A harness enters a hollow cast robot arm through a mouth whose edge would chafe it. The part covers that edge. Datum: the shoulder axis, and the robot's middle plane, which is square to it; h is height along the arm from the axis, y the distance outward from that plane, in mm.

- Mouth: a slot with round ends, 52 wide, from h 92 to 168, cut straight inward along y.
- The skin round it curves both ways. Its crest lies at about y 60, 104 and 127 at h 75, 122 and 176. The arm is about 140, 124 and 106 wide there, with rounded corners.
- Harness: a 12 mm bundle in a glass sleeve. It flexes over the edge as the arm swings through 235°.
- The cast edge varies by some tenths.
- Spatter falls nearby.
- 300 a year are needed.

The skin slopes and curves, so a flat grommet would gape. I take the underside of the brim from the skin itself, offset by 0.1 mm for a bed of sealant, which also holds the part.

Sintered PA12 gives that shape without a mould, which suits 300 a year, and it is kinder to the glass sleeve than iron.

The brim overlaps the mouth by 4 mm all round and is 3.5 mm thick, measured along the mouth. A collar with a 2.5 mm wall reaches 10 mm inward. It keeps 0.5 mm from the mouth's edge, which takes up the casting's variation. The opening left is 46 × 70 mm, ample for a 12 mm bundle to move in.

The skin's slope brings the opening's outer edge to about 45° at the lower end. Left sharp, it would chafe the harness as the iron did. So I round the outer edge to 2 mm and the inner edge to 1.5 mm, all round. The inner round is smaller because it has to fit within the collar's 2.5 mm wall.

CAD program (build123d, mm):

```python
"""Lower edge guard. The origin is on the shoulder axis, in the robot's middle plane; z is the height h, and outward is -Y."""

import math
from bisect import bisect
from itertools import accumulate
from build123d import *

LOWER_ARM = 760
X, Y, Z = Vector(1, 0, 0), Vector(0, 1, 0), Vector(0, 0, 1)
DRAFT = 1.5


def at(way, level, u=0, v=0):
    """The point at that level on the axis `way`; u and v are its other two coordinates, in the order x, y, z."""
    return Vector(level, u, v) if abs(way.X) > 0.9 else Vector(u, level, v) if abs(way.Y) > 0.9 else Vector(u, v, level)


def seat(origin, way, x_dir=None):
    """A place whose z axis points along `way`."""
    return Plane(origin, x_dir or (Y if abs(way.X) > 0.9 else X), way).location


def polar(radius, degrees, u=0, v=0):
    return u + radius * math.cos(math.radians(degrees)), v + radius * math.sin(math.radians(degrees))


def corner_arcs(outline, grow=0):
    """Start, middle and end of each corner arc; straight tangents join them."""
    pairs = zip(outline, outline[1:] + outline[:1])
    normals = [math.degrees(math.atan2(b[1] - a[1], b[0] - a[0]) - math.acos((a[2] - b[2]) / math.dist(a[:2], b[:2]))) for a, b in pairs]
    arcs = []
    for k, (u, v, r) in enumerate(outline):
        sweep = (normals[k] - normals[k - 1]) % 360 - (360 if r < 0 else 0)
        arcs.append([polar(r + grow, normals[k - 1] + sweep * f, u, v) for f in (0, 0.5, 1)])
    return arcs


def contour(outline, way, level, grow=0):
    if len(outline) == 1:
        u, v, r = outline[0]
        return Wire.make_circle(r + grow, Plane(seat(at(way, level, u, v), way)))
    arcs = [[at(way, level, *p) for p in arc] for arc in corner_arcs(outline, grow)]
    return Wire([edge for k, arc in enumerate(arcs) for edge in (Edge.make_line(arcs[k - 1][2], arc[0]), Edge.make_three_point_arc(*arc))])


def slab(outline, way, low, high, grow=0):
    return Solid.extrude(Face(contour(outline, way, low, grow)), at(way, high - low))


def rod(d, start, way, length):
    return Solid.make_cylinder(d / 2, length, Plane(start, z_dir=way))


def rib_section(x, y0, y1, z0, z1, n, mid, slope):
    """The outline across x: y0 to y1 wide at height mid, z0 to z1 high. n: 2 an ellipse, 6 nearly square. Both halves lean in by slope."""
    y, half, edges = (y0 + y1) / 2, (y1 - y0) / 2, []
    for high in (z1 - mid, z0 - mid):
        lean = slope * abs(high)
        turns = [k * math.pi / 400 for k in range(401)]
        rise = [abs(math.sin(t)) ** (2 / n) if 0 < k < 400 else 0 for k, t in enumerate(turns)]
        across = [math.copysign(abs(math.cos(t)) ** (2 / n), math.cos(t)) for t in turns]
        fine = [Vector(x, y + (half - lean * r) * a, mid + high * r) for a, r in zip(across, rise)]
        run = [0, *accumulate((b - a).length for a, b in zip(fine, fine[1:]))]
        spots = [(bisect(run, s := run[-1] * k / 12) - 1, s) for k in range(1, 12)]
        points = [fine[0], *(fine[i] + (fine[i + 1] - fine[i]) * ((s - run[i]) / (run[i + 1] - run[i])) for i, s in spots), fine[-1]]
        ways = [Vector(0, -lean, way * high).normalized() * (run[-1] / 12) for way in (1, -1)]
        edges.append(Edge.make_spline(points, ways, parameters=list(range(13)), scale=False))
    return Wire(edges)


def even(rows):
    """Rows at even steps, on curves that pass through the given ones and never overshoot them."""
    steps = [math.hypot(b[0] - a[0], max(abs(v - u) for u, v in zip(a[1:5], b[1:5]))) for a, b in zip(rows, rows[1:])]
    rates = [[(v - u) / h for u, v in zip(a, b)] for a, b, h in zip(rows, rows[1:], steps)]
    slopes = [rates[0], *([2 * p * q / (p + q) if p * q > 0 else 0 for p, q in zip(a, b)] for a, b in zip(rates, rates[1:])), rates[-1]]
    out, count = [], min(max(round(sum(steps) / 20), 10), 36)
    for i in range(count):
        s, k = i * sum(steps) / (count - 1), 0
        while k < len(steps) - 1 and s > steps[k]:
            s, k = s - steps[k], k + 1
        t, h = s / steps[k], steps[k]
        weights = ((1 + 2 * t) * (1 - t) ** 2, t * t * (3 - 2 * t), t * (1 - t) ** 2 * h, t * t * (t - 1) * h)
        out.append([sum(w * v for w, v in zip(weights, column)) for column in zip(rows[k], rows[k + 1], slopes[k], slopes[k + 1])])
    return out


def body(rows, plane=Plane.XY, draft=DRAFT):
    """A smooth solid along the plane's x through rows (x, y0, y1, z0, z1, n, mid)."""
    return Solid.make_loft([plane * rib_section(*row, math.tan(math.radians(draft))) for row in even(rows)])


ALONG_ARM = Plane((0, 0, 0), Z, -X)
ARM_ROWS = [(20, -40, -14, 62, 4), (75, -60, -4, 70, 4), (122, -104, -24, 62, 4.5), (176, -127, -57, 53, 5), (240, -128, -58, 48, 5.5),
            (450, -128, -58, 44, 5.5), (615, -128, -58, 43, 5.5), (668, -113, -58, 45, 5), (718, -83, -59, 47, 4), (765, -80, -61, 48, 4)]
CABLE_MOUTHS = [[(0, 118, 26), (0, 142, 26)], [(0, 655, 21), (0, 680, 21)]]
GUARD_GAP, GUARD_BED, GUARD_WALL, GUARD_BRIM, GUARD_DEPTH = 0.5, 0.1, 2.5, 4, 10  # edge guards of the mouths, bedded in sealant
GUARD_OUTER_R, GUARD_INNER_R = 2, 1.5  # rounds of the opening's edges, over which the harness flexes


def arm_body(rows):
    return body([(z, outer, inner, -half, half, n, 0) for z, outer, inner, half, n in rows], ALONG_ARM, draft=2.2)


mouth = CABLE_MOUTHS[0]

skin = arm_body(ARM_ROWS)
with BuildPart() as guard:
    add(slab(mouth, Y, -140, -60, GUARD_BRIM) & Pos(0, -GUARD_BED - 3.5, 0) * skin)
    add(Pos(0, -GUARD_BED, 0) * skin & (slab(mouth, Y, -141, -59, GUARD_BRIM + 1) - slab(mouth, Y, -141, -59, -GUARD_GAP)), mode=Mode.SUBTRACT)
    add([Pos(0, GUARD_DEPTH, 0) * skin, slab(mouth, Y, -141, -59, -GUARD_GAP - GUARD_WALL), rod(117, Z * LOWER_ARM, -Y, 140)], mode=Mode.SUBTRACT)
    split(bisect_by=Plane.YZ)  # the skin has a slight ridge down its middle, so one half is rounded and then mirrored
    opening = slab(mouth, Y, -141, -59, 0.1 - GUARD_GAP - GUARD_WALL)
    for radius, inner in ((GUARD_INNER_R, True), (GUARD_OUTER_R, False)):  # the inner edge lies within the arm's skin, the outer one outside it
        fillet([e for e in guard.edges() if abs((e % 0.5).Y) < 0.9 and opening.is_inside(e @ 0.5) and skin.is_inside(e @ 0.5) == inner], radius)
    mirror(about=Plane.YZ)

result = guard.part
```
